A spindle with a left-hand Tr16×4 thread moves one corner of the robot's lift. This nut turns the spindle's rotation into a push on a steel block, which drives the lift's links.

The block is 24 mm thick along the spindle and has a 25 mm bore. The load pushes it toward the robot's middle with up to 3.4 kN, and the nut must take that. With the lift down, the block's inner face is 12.5 mm from a gearbox. If the lift overruns at the top, the nut's outer end, 16 mm from the block's middle, runs against a plastic stop ring of 18 mm bore and 26 outside.

All four corners must be set to one height after assembly. A fitter therefore has to turn the nut in its block by hand, with little room around it, before an M6 set screw in the block locks it. Speed is 100 rpm, for 8 s at a time, with grease. 400 a year.

Steel on steel would gall in a loaded screw, so the nut is phosphor bronze, turned and threaded in the lathe.

It is 34 mm long. After the 2.5 mm chamfers at both mouths, 29 mm of thread carry: about 7 turns of 88 mm² each. 3.4 kN then presses the flanks with 5.5 N/mm², which is moderate for greased bronze at this speed.

A 30 mm flange, 6 thick, sits on the block's inner face, so the load goes straight into it. On the other side a groove for a circlip keeps the nut from slipping back. The body is 0.04 under 25 mm and turns freely until the set screw bites.

Four 3 mm holes round the flange take a tommy bar, which needs less room than a spanner. The tail ends 4 mm beyond the block and meets the stop ring squarely.

The model, in build123d:

```python
"""Left nut."""

import math
from build123d import *

RUN_FIT = 0.04
THREAD_D = 16
LEAD = 4
THREAD_ANGLE, CREST_PLAY, ROOT_W = 30, 0.25, 1.4  # ISO 2904, fit 7H/7e
NUT_BORE = THREAD_D - LEAD
NUT_ROOT_D = THREAD_D + 2 * CREST_PLAY
THREAD_OVERRUN = 5
NUT_D = 25
NUT_L = 34
NUT_FLANGE_D = 30
NUT_FLANGE = 6
BLOCK_T = 24
NUT_CHAMFER = 2.5  # at both mouths, past the thread's root
TOMMY_D, TOMMY_DEEP, TOMMY_HOLES = 3, 4, 4
CIRCLIP_D = 23.9
CIRCLIP_GROOVE = 1.3
NUT_THREAD = (-NUT_FLANGE - THREAD_OVERRUN, NUT_L - NUT_FLANGE + THREAD_OVERRUN)
DOWN = (Align.CENTER, Align.CENTER, Align.MAX)
CUT = Mode.SUBTRACT


def half_section(*points):
    """The (radius, z) outline of a round piece, ready to revolve about z."""
    with BuildSketch(Plane.XZ) as section:
        Polygon(*points, align=None)
    return section.sketch


def bore(d, depth):
    """A flat-ended hole down from each current location."""
    Cylinder(d / 2, depth, align=DOWN, mode=CUT)


def blind_hole(d, depth, point=140):
    """A drilled hole that ends in the drill's point."""
    bore(d, depth)
    with Locations((0, 0, -depth)):
        Cone(0, d / 2, d / 2 / math.tan(math.radians(point / 2)), align=DOWN, mode=CUT)


def threaded(blank, crest_d, root_d, start, end, left):
    """The blank with the groove of Tr16x4, which begins on its +x side at start, and runs in whole turns to end; its flanks run out past the crest."""
    mouth = crest_d / 2 + math.copysign(CREST_PLAY, crest_d - root_d)
    half = ROOT_W / 2 + abs(mouth - root_d / 2) * math.tan(math.radians(THREAD_ANGLE / 2))
    with BuildPart() as turn:
        with BuildLine() as helix:
            Helix(LEAD, LEAD, root_d / 2, lefthand=left)
        with BuildSketch(Plane.XZ):
            Polygon((root_d / 2, -ROOT_W / 2), (mouth, -half), (mouth, half), (root_d / 2, ROOT_W / 2), align=None)
        sweep(path=helix.line, is_frenet=True)
    with BuildPart() as piece:
        add(blank)
        with Locations(*[(0, 0, min(start, end) + k * LEAD) for k in range(round(abs(end - start) / LEAD))]):
            add(turn.part, mode=CUT)
    return piece.part


def nut_blank():
    """Turns freely in its block, between flange and circlip. z = 0 is the block's inner face, and z points away from the robot's middle. With the drive screwed down, each nut is turned by a tommy bar until its block
    stands on a gauge laid against the housing of the spindle's outer bearing, and its set screw is tightened: so all four corners stand at one height."""
    r, tail = (NUT_D - RUN_FIT) / 2, NUT_L - NUT_FLANGE
    with BuildPart() as nut:
        revolve(half_section((NUT_BORE / 2, -NUT_FLANGE), (NUT_FLANGE_D / 2, -NUT_FLANGE), (NUT_FLANGE_D / 2, 0), (r, 0), (r, BLOCK_T), (CIRCLIP_D / 2, BLOCK_T),
                             (CIRCLIP_D / 2, BLOCK_T + CIRCLIP_GROOVE), (r, BLOCK_T + CIRCLIP_GROOVE), (r, tail - 0.5), (r - 0.5, tail), (NUT_BORE / 2, tail)), Axis.Z)
        chamfer(nut.edges().filter_by(GeomType.CIRCLE).group_by(SortBy.RADIUS)[0], NUT_CHAMFER)
        with PolarLocations(NUT_FLANGE_D / 2, TOMMY_HOLES, 45):
            with Locations(Pos(0, 0, -NUT_FLANGE / 2) * Rot(0, 90, 0)):
                blind_hole(TOMMY_D, TOMMY_DEEP, 118)
    return nut.part


result = threaded(nut_blank(), NUT_BORE, NUT_ROOT_D, *NUT_THREAD, left=True)
```
